- Holds a bevel gear endways on a reducer's input shaft.
- The shaft is 16 mm in diameter, with an M5 centre thread. Its end lies 1.3 to 2.7 mm inside the gear's front face, depending on shims.
- The gear slides on the shaft over a 5 mm key. Its keyway reaches 10.3 mm from the axis and is open at the front.
- The gear must stay tight against the shims behind it while 14.3 N m reverses at up to 3,000 rpm.
- A mating gear turns close by. Everything, screw head included, must stay inside a cone of 75° half-angle about the shaft, whose tip lies 10 mm in front of the gear's face.
- Runs in gear oil.
- 600 a year.

The shaft ends below the gear's face, so a plate across the bore pulls on the gear and never bottoms on the shaft. One M5 screw in the centre thread does the pulling.

The plate is 22 mm across. It bears on a ring from 8 to 11 mm radius and covers the keyway, which ends at 10.3 mm, so the key cannot creep out.

It is 5 mm thick. The countersink takes 2.85 mm and leaves 2.15 mm of straight bore beneath. The head sits flush, because a raised one would use up room near the mating gear. The plate's outer corner clears the 75° cone by about 2 mm.

C45 bears the screw's pull over this narrow ring. The piece is round throughout and is turned from 25 mm bar, then blackened.

The model, in build123d:

```python
"""Reducer end plate."""

from build123d import *

CLEAR = {3: 3.4, 4: 4.5, 5: 5.5, 6: 6.6, 8: 9, 10: 11, 12: 13.5}
SINK = 2.24  # ISO 10642 head, in thread diameters
LEAD_IN = 0.5
MOTOR_SHAFT_D = 22
INPUT_D = 16
END_PLATE_T = 5
SHAFT_ENDS = {MOTOR_SHAFT_D: (8, 28, 30), INPUT_D: (5, 22, 22)}  # the screw, the end plate's diameter, and that of the DIN 988 shim rings


def outline(corners):
    """A face through (x, y) or (x, y, corner radius)."""
    points = [c[:2] for c in corners]
    area = sum(a[0] * b[1] - b[0] * a[1] for a, b in zip(points, points[1:] + points[:1]))
    with BuildSketch() as face:
        Polygon(*(points if area > 0 else points[::-1]), align=None)
        for x, y, radius in (c for c in corners if len(c) > 2 and c[2]):
            fillet(face.vertices().sort_by_distance((x, y, 0))[0], radius)
    return face.sketch


def section(corners):
    """A half section of (radius, z), to revolve about Z."""
    return Plane.XZ * outline(corners)


def end_plate_section(shaft):
    """It bears on the gear's web, on z = 0, and takes a countersunk screw."""
    screw, r = SHAFT_ENDS[shaft][0], SHAFT_ENDS[shaft][1] / 2
    bore, mouth = CLEAR[screw] / 2, SINK * screw / 2
    return [(bore, 0), (r, 0), (r, END_PLATE_T - LEAD_IN), (r - LEAD_IN, END_PLATE_T), (mouth, END_PLATE_T), (bore, END_PLATE_T - mouth + bore)]


shaft = INPUT_D

with BuildPart() as plate:
    revolve(section(end_plate_section(shaft)), Axis.Z)

result = plate.part
```
